Holds the collimating lens above the rim of a wafer in an optical edge sensor. Stray light must be kept down, and the lens must return to its place after cleaning. One per unit, 300 units a year.

Datum: lens axis, the holder's underside (top of the wafer's passage); mm.
- Lens: Ø35, edge 2.5 thick, convex side down, bulging 4.6; the underside of its edge at z 12.9. Nothing may hang below z 0.
- Above it: a cushion ring of 2 mm cord, then a flat retaining ring at z 17 with M3 screws at (±14,±20).
- Back plate at x 21: M3 screws at y ±23, Ø3 dowels 5 proud at y ±17.5, all at z 6.
- Side plates at y ±28: M3 at x −22.8, z 13.
- Front lid, inner face at x −26: M3 at y ±22, z 6.
- Load: its own weight and the lens.

The space between back, sides and lid is a plain box, so the holder is a milled block, 47 × 56 × 17 mm, that fills it and helps to stiffen the head. It is aluminium 6061, anodised black against stray light.

Aperture and lens seat are cut from the top in one setting. The aperture is 33 mm, which leaves a 1 mm ledge under the lens. The seat is 35.1 mm across and starts at z 12.9. The convex face then ends at z 8.3, safely above the wafer's passage.

Above the lens edge 1.6 mm remains under the retaining ring. The 2 mm cushion is squeezed by a fifth, so it holds the glass without hard contact.

The two dowel holes in the back bring the lens to the same place each time; the screws beside them only clamp. They sit at y ±17.5 because on the centre line only 4.5 mm of metal stands behind the aperture, less than the 5.5 mm holes need.

The part in CadQuery (millimetres):

```python
"""Lens holder."""

import cadquery as cq

UP = (0, 0, 1)
NEAR, FAR = (0, -1, 0), (0, 1, 0)
FRONT, BACK = (-1, 0, 0), (1, 0, 0)  # toward the front lid, toward the back plate
PITCH = {3: 0.5}
SHEET = 1
PIN_FIT = 0.02  # a dowel's hole is reamed so much under where it is pressed in, and over where it slips


class Holes:
    """A pattern of like blind holes: their mouths, the way out of them, and how they are finished."""

    def __init__(self, spots, out, d, depth, kind="tap"):
        self.spots = spots
        self.out = out
        self.d = d
        self.depth = depth
        self.kind = kind  # tap or ream

    @property
    def core(self):
        return self.d - PITCH[self.d] if self.kind == "tap" else round(self.d, 1) - 0.2

    @property
    def core_depth(self):
        return self.depth + (2 * PITCH[self.d] if self.kind == "tap" else 0.6)


def level(points, z):
    return [(x, y, z) for x, y in points]


def grid(xs, ys):
    return [(x, y) for x in xs for y in ys]


def both(size):
    return (-size, size)


HEAD_HALF = 28
SIDE_X = (-27, 31.5)
THROAT_TOP = 22
SPINE_X = (21, 31.5)
SIDE_SCREW_X, SIDE_SCREW_Z = -22.8, (35, 117)
HOLDER_X = (SIDE_X[0] + SHEET, SPINE_X[0])
HOLDER_BACK_Y, HOLDER_DOWEL_Y = 23, 17.5
LENS_BACK_Z = 6
LENS_D = 35
LENS_APERTURE = 33
LENS_SEAT = 12.9
LENS_SEAT_D = LENS_D + 0.1
LENS_HOLDER_H = 17
LENS_SCREWS = grid(both(14), both(20))
LID_SCREW_Y, LID_SCREW_Z = 22, (28, 81)
SIDES = ((-1, NEAR), (1, FAR))
LENS_HOLDER_HOLES = {
    "ring": Holes(level(LENS_SCREWS, LENS_HOLDER_H), UP, 3, 5.5),
    "spine": Holes([(HOLDER_X[1], y, LENS_BACK_Z) for y in both(HOLDER_BACK_Y)], BACK, 3, 6),
    "dowels": Holes([(HOLDER_X[1], y, LENS_BACK_Z) for y in both(HOLDER_DOWEL_Y)], BACK, 3 + PIN_FIT, 5.5, "ream"),
    "lid": Holes([(HOLDER_X[0], y, LID_SCREW_Z[0] - THROAT_TOP) for y in both(LID_SCREW_Y)], FRONT, 3, 6),
    **{f"side {s}": Holes([(SIDE_SCREW_X, s * HEAD_HALF, SIDE_SCREW_Z[0] - THROAT_TOP)], out, 3, 6) for s, out in SIDES},
}


def cut_holes(body, table):
    for h in table.values():
        for spot in h.spots:
            mouth = cq.Plane(origin=spot, normal=h.out)
            body = body.cut(cq.Workplane(mouth).circle(h.d / 2).extrude(-h.depth))
            body = body.cut(cq.Workplane(mouth).circle(h.core / 2).extrude(-h.core_depth))
    return body


holder = (
    cq.Workplane("XY")
    .box(HOLDER_X[1] - HOLDER_X[0], 2 * HEAD_HALF, LENS_HOLDER_H, centered=(False, True, False))
    .translate((HOLDER_X[0], 0, 0))
    .faces(">Z")
    .workplane(origin=(0, 0, LENS_HOLDER_H))
    .cboreHole(LENS_APERTURE, LENS_SEAT_D, LENS_HOLDER_H - LENS_SEAT)
)

result = cut_holes(holder, LENS_HOLDER_HOLES)
```
